- Joins the legs of a scale's moving frame, and passes the pan's load to two springs and its movement to a link.
- Datum: the frame's centre, and the height where a fixed stop screw strikes the part from below.
- Frame legs: inner faces 61.2 mm apart, with 3.4 mm holes 7.4 mm forward, at heights 4.6 and 11.4 mm.
- Springs: hooks of 0.5 mm wire, 20 mm left and right, at a height of 13.3 mm; coils 7 mm across rise from there.
- Link: its foot turns on a stud with an M2 thread, pointing sideways, on the centre at 27.5 mm. The stud's collar seats on a face 1.8 mm right of centre and looks left.
- Loads: up to 2.3 N up at each spring; up to 8.1 N up at the stop when a 1 kg parcel is put on.
- Made 20,000 times a year.

Springs, stop and link all act in one plane, so the bar's web stands upright in it. It is 1.21 mm steel, 16 mm high. Stop and springs together bend it by about 140 N mm over 52 mm³, under 3 MPa.

The ends turn forward 12 mm and lie against the frame's legs. Each has two M3 threads in collars, so the screws go in from outside with no nuts.

The springs hook in 2.5 mm holes, with 2.5 mm of metal above them. Between them the link needs a sideways stud directly above the web. A post rises from the upper edge, folds forward beside the centre, and its flag reaches up and back to put the stud's 2.2 mm hole over the bar.

All this is one blank from a progressive die, with the collars tapped in the die and zinc plating at the end.

The part in OpenSCAD (millimetres):

```openscad
// Cross bar. The springs hook in its upper edge; a flag reaches back over it, to hold the link's foot midway between them.

$fn = 96;
eps = 0.01;

M3 = 3;
M2_CLEAR = 2.2;
END_PLAY = 0.15;
MODULE = 0.3;
TEETH = 22;
PITCH_R = MODULE * TEETH / 2;
HINGE_Y = 44;
UPPER_Z = 118;
LOWER_Z = 26;
MIDDLE_Z = 105;
GUIDE_L = 51;
LINK_ARM = 44;
RACK_ARM = 65;
LINK_T = 0.91;
LINK_L = 48;
STUD_COLLAR = [4, 1.2];
LINK_SEAT = LINK_T / 2 + END_PLAY;  // the link stands on the centre plane
STROKE = 2 * PI * PITCH_R * LINK_ARM / RACK_ARM;  // the pan's travel for 200 g
FRAME_T = 1.9;
FRAME_W = 65;
PIN_FORWARD = 7;
FRAME_TAIL = 4;
BAR_T = 1.21;
BAR_H = 16;
BAR_R = 1;
BAR_AT = 7.5;
BAR_FLANGE = 12;
BAR_SCREW_PITCH = 6.8;
BAR_SCREW_Y = -7.4;
BAR_COLLAR_H = 1.1;
POST_RIGHT = 12;
FLAG_FRONT = 7.5;
FLAG_NECK = 4.5;
FLAG_HEAD = 6;
FLAG_SLIT = 1.8;
HOOK_HOLE = 2.5;
HOOK_WEB = 2.5;
SPRING_PITCH = 40;
GUIDE_TILT = asin(STROKE / 2 / GUIDE_L);
FORK_TILT = asin(STROKE / 2 / LINK_ARM);
PIN_Y = HINGE_Y - GUIDE_L * cos(GUIDE_TILT);
PIN_Z = UPPER_Z + STROKE / 2;
LEVER_GAP = UPPER_Z - LOWER_Z;
FRAME_Y = PIN_Y + PIN_FORWARD;
FRAME_Z = PIN_Z - LEVER_GAP - FRAME_TAIL;
BAR_Z = FRAME_Z + BAR_AT;
LINK_TOP = [0, HINGE_Y - LINK_ARM * cos(FORK_TILT), MIDDLE_Z + STROKE / 2];
LINK_TILT = asin((LINK_TOP[1] - FRAME_Y) / LINK_L);
LINK_FOOT = [0, FRAME_Y, LINK_TOP[2] - LINK_L * cos(LINK_TILT)];

BAR_SCREWS = [for (side = [-1, 1]) [BAR_SCREW_Y, (BAR_H + side * BAR_SCREW_PITCH) / 2]];

t = BAR_T;
stud_z = LINK_FOOT[2] - BAR_Z;
flag_x = LINK_SEAT + STUD_COLLAR[1];
low = BAR_H + FLAG_SLIT;
high = stud_z - FLAG_HEAD / 2 - FLAG_SLIT;
r = FLAG_HEAD / 2;
front = -FLAG_FRONT;
neck = FLAG_NECK - FLAG_FRONT;

// A rectangle that hangs from the x axis, with its two upper corners rounded.
module round_top(across, high, r) {
    hull() {
        for (side = [-1, 1])
            translate([side * (across / 2 - r), -r]) circle(r);
        translate([-across / 2, -high]) square([across, high - r]);
    }
}

// Extrudes a profile drawn in y and z along +x.
module along_x(length) {
    rotate([90, 0, 90]) linear_extrude(length) children();
}

// A U of these outside sizes, open towards -y, with the middle of its back on the XZ plane.
module channel(across, high, t, width, r) {
    linear_extrude(width)
        difference() {
            translate([0, t / 2]) round_top(across, high, r + t);
            translate([0, -t / 2]) round_top(across - 2 * t, high, r);
        }
}

module bar() {
    difference() {
        union() {
            intersection() {
                channel(FRAME_W - 2 * FRAME_T, BAR_FLANGE + t / 2, t, BAR_H, BAR_R);
                // Rounded ends of the flanges
                translate([-FRAME_W / 2, 0, 0])
                    along_x(FRAME_W)
                        translate([-BAR_FLANGE, BAR_H / 2])
                            rotate(90) round_top(BAR_H, BAR_FLANGE + t, 1.5);
            }

            // Screw collars inside the flanges
            for (side = [-1, 1], p = BAR_SCREWS)
                translate([side * (FRAME_W / 2 - FRAME_T - BAR_T + (eps - BAR_COLLAR_H) / 2), p[0], p[1]])
                    rotate([0, 90, 0])
                        cylinder(d = M3 + t, h = BAR_COLLAR_H + eps, center = true);
        }
        for (p = BAR_SCREWS)
            translate([0, p[0], p[1]])
                rotate([0, 90, 0]) cylinder(d = M3, h = FRAME_W, center = true);
    }
}

module post() {
    left = flag_x + 2 * t;
    translate([0, t / 2, 0])
        rotate([90, 0, 0])
            linear_extrude(t)
                hull() {
                    translate([left, BAR_H - eps]) square([POST_RIGHT - left, eps]);
                    translate([left, high - eps]) square([eps, eps]);
                    translate([POST_RIGHT - 2, high - 2]) circle(2);
                }
}

// The bend from the post to the flag, with inside radius t
module bend() {
    centre = [flag_x + 2 * t, -1.5 * t];
    step = 360 / $fn;
    translate([0, 0, low])
        linear_extrude(high - low)
            polygon(concat(
                [[flag_x + 3 * t, t / 2]],
                [for (a = [90 : step : 180]) centre + 2 * t * [cos(a), sin(a)]],
                [[flag_x, neck - 1], [flag_x + t, neck - 1]],
                [for (a = [180 : -step : 90]) centre + t * [cos(a), sin(a)]],
                [[flag_x + 3 * t, -t / 2]]
            ));
}

module flag() {
    translate([flag_x, 0, 0])
        along_x(t)
            difference() {
                union() {
                    offset(r = 2) offset(delta = -2)
                        polygon([
                            [neck, low], [neck, stud_z - r], [r, stud_z - r],
                            [r, stud_z + r], [front, stud_z + r], [front, low]
                        ]);
                    // The lower corner at the neck stays square
                    translate([neck - 2, low]) square(2);
                }
                translate([0, stud_z]) circle(d = M2_CLEAR);
            }
}

module hooks() {
    for (side = [-1, 1])
        translate([side * SPRING_PITCH / 2, 0, BAR_H - HOOK_WEB - HOOK_HOLE / 2])
            rotate([90, 0, 0]) cylinder(d = HOOK_HOLE, h = 2 * t, center = true);
}

difference() {
    union() {
        bar();
        post();
        bend();
        flag();
    }
    hooks();
}
```
